A servo motor's front ball bearing, 40 x 80 x 18 mm, sits in an A356 aluminium bracket that runs up to 90 K above room temperature. We need a lining for its seat, so that the outer ring doesn't creep under a radial load of 2.8 kN. Measured from the floor of the bracket's bore, the bearing fills 0 to 18 mm, and a flat plate then clamps the outer ring alone. The bracket's hub is 95 mm across outside and can be bored to suit; its bore and our outside can each be held to grade 6. We build 3,000 motors a year.

A bearing straight in the aluminium would lose its fit: over 90 K the seat would outgrow the ring by 80 × 9.9e-6 × 90 = 0.07 mm. Steel grows with the bearing, so I turn a C45 ring from hollow bar.

The wall is 2.5 mm, which leaves about 5 mm of hub round it. The outside is 85.1 mm for an 85 mm hole. Heat takes 0.076 mm of that 0.10 mm press and the two tolerances can take 0.022, so it just stays tight. As the press eases, the squeezed sleeve springs open: its bore takes up about 0.38 of any change in the press, so when hot it gains 0.38 × 0.076 = 0.03 mm on the bearing. That is less than half of what bare aluminium would lose, but it is still play, so the plate's clamp has to keep the outer ring from creeping. The length is 17.85 mm, 0.15 short of the bearing, so that the plate meets the ring first. Pressing closes the bore unevenly, so its final 80.01 mm is cut once the sleeve is in the bracket. Chamfers of 0.5 mm at all four edges lead sleeve and bearing in.

The model, in build123d:

```python
"""Front sleeve. The ring stands on z = 0, and either end may go to the floor of the bore. FRONT_SEAT, HUB_FACE and HUB_END are stations from the bracket's flange face; the floor of the bore is at FRONT_SEAT."""

from build123d import *

LEAD_IN = 0.5
FRONT_BEARING = (40, 80, 18)  # 6208
FRONT_SEAT = -12  # the bearing's front face
FRONT_SLEEVE_D = 85
FRONT_PRESS = 0.1
SLEEVE_PLAY = 0.01
HUB_FACE = FRONT_SEAT - FRONT_BEARING[2]
HUB_END = HUB_FACE + 0.15  # short of the outer ring, so that the plate clamps it


def section(points):
    """A closed (radius, z) outline, to revolve."""
    with BuildSketch(Plane.XZ) as sketch:
        Polygon(*points, align=None)
    return sketch.sketch


def ring_section(bore, outside, z0, z1, inner=0, outer=0):
    """A ring's section, with chamfers on its bore and on its outside."""
    a, b = bore / 2, outside / 2
    corners = [(a, z0 + inner), (a + inner, z0), (b - outer, z0), (b, z0 + outer), (b, z1 - outer), (b - outer, z1), (a + inner, z1), (a, z1 - inner)]
    return section(list(dict.fromkeys(corners)))


FRONT_SLEEVE = (FRONT_BEARING[1] + SLEEVE_PLAY, FRONT_SLEEVE_D + FRONT_PRESS, FRONT_SEAT - HUB_END)  # bore, outside, length


def make_ring(bore, outside, length, inner=0, outer=0):
    with BuildPart() as ring:
        revolve(ring_section(bore, outside, 0, length, inner, outer))
    return ring.part


result = make_ring(*FRONT_SLEEVE, LEAD_IN, LEAD_IN)
```
